- The visible top of a dining-room cupboard, which carries 40 kg of dishes or a lamp.
- It lies on a case 1,040 mm wide and 420 mm deep. Measure from the case's front face and centre line.
- Behind the case is a wall, so nothing may project there as delivered.
- Handles stand out 22.4 mm from the case's front, and the top should cover them. Total depth may not exceed 500 mm, nor width 1,250 mm.
- The 18 mm panel beneath has four round 4.5 mm holes 44 mm back, and four slots 355 mm back with 6 mm of play each way. Both rows lie 130 and 390 mm either side of centre. Screws of 4.2 mm come up through them and reach 13 mm into the top.
- Room air swings from 35% to 65% humidity.
- 120 a year.

People see and touch this piece most, so I make it of solid oak, 19 mm thick: three boards edge-glued with the grain along the length, then sanded and routed to outline.

It measures 1,092 x 445 mm. That is 26 mm over each end and 25 mm over the front, enough to cover the 22.4 mm handles. The rear edge is flush with the case.

Oak moves about 1.5% across the grain. The front row of screws holds it still, so the rear row, 311 mm away, shifts 4.7 mm, within the 6 mm of the slots. The rear edge itself may grow 376 x 1.5% = 5.6 mm towards the wall in damp air, which I accept.

The eight pilots are 3 mm wide and 15 mm deep, which leaves 4 mm of wood above them. The long and short edges are rounded to 2 mm, above and below.

The model, in OpenSCAD:

```openscad
// Top. Origin under it, over the middle of the face frame's front. Three edge-glued boards, drawn and sawn as one

$fn = 96;

BOARD = 19;
PLY = 18;
THIN_PLY = 6;
LARGE_PILOT = [3, 15];  // diameter, depth
WIDTH = 1040;
DEPTH = 420;
OVERHANG_X = 26;
OVERHANG_Y = 25;
TOP_EDGE_R = 2;
RAIL = 50;
BACK_SET = 6;
BACK_Y = DEPTH - BACK_SET - THIN_PLY;
REAR_RAIL_Y = BACK_Y - PLY;
CASE_SCREW_X = [-390, -130, 130, 390];
FRONT_ROW_Y = BOARD + RAIL / 2;
REAR_ROW_Y = REAR_RAIL_Y - 35;

eps = 0.01;

module rounded_section(length) {
    offset(r = TOP_EDGE_R)
        offset(delta = -TOP_EDGE_R)
            square([length, BOARD]);
}

// Rounded along all top and bottom edges, with sharp upright corners
module top() {
    length = WIDTH + 2 * OVERHANG_X;
    width = DEPTH + OVERHANG_Y;

    translate([0, -OVERHANG_Y, 0])
        intersection() {
            translate([-length / 2, width + eps, 0])
                rotate([90, 0, 0])
                    linear_extrude(width + 2 * eps)
                        rounded_section(length);
            rotate([90, 0, 90])
                linear_extrude(length + 2 * eps, center = true)
                    rounded_section(width);
        }
}

module pilots() {
    d = LARGE_PILOT[0];
    depth = LARGE_PILOT[1];

    for (y = [FRONT_ROW_Y, REAR_ROW_Y], x = CASE_SCREW_X)
        translate([x, y, -eps])
            cylinder(d = d, h = depth + eps);
}

difference() {
    top();
    pilots();
}
```
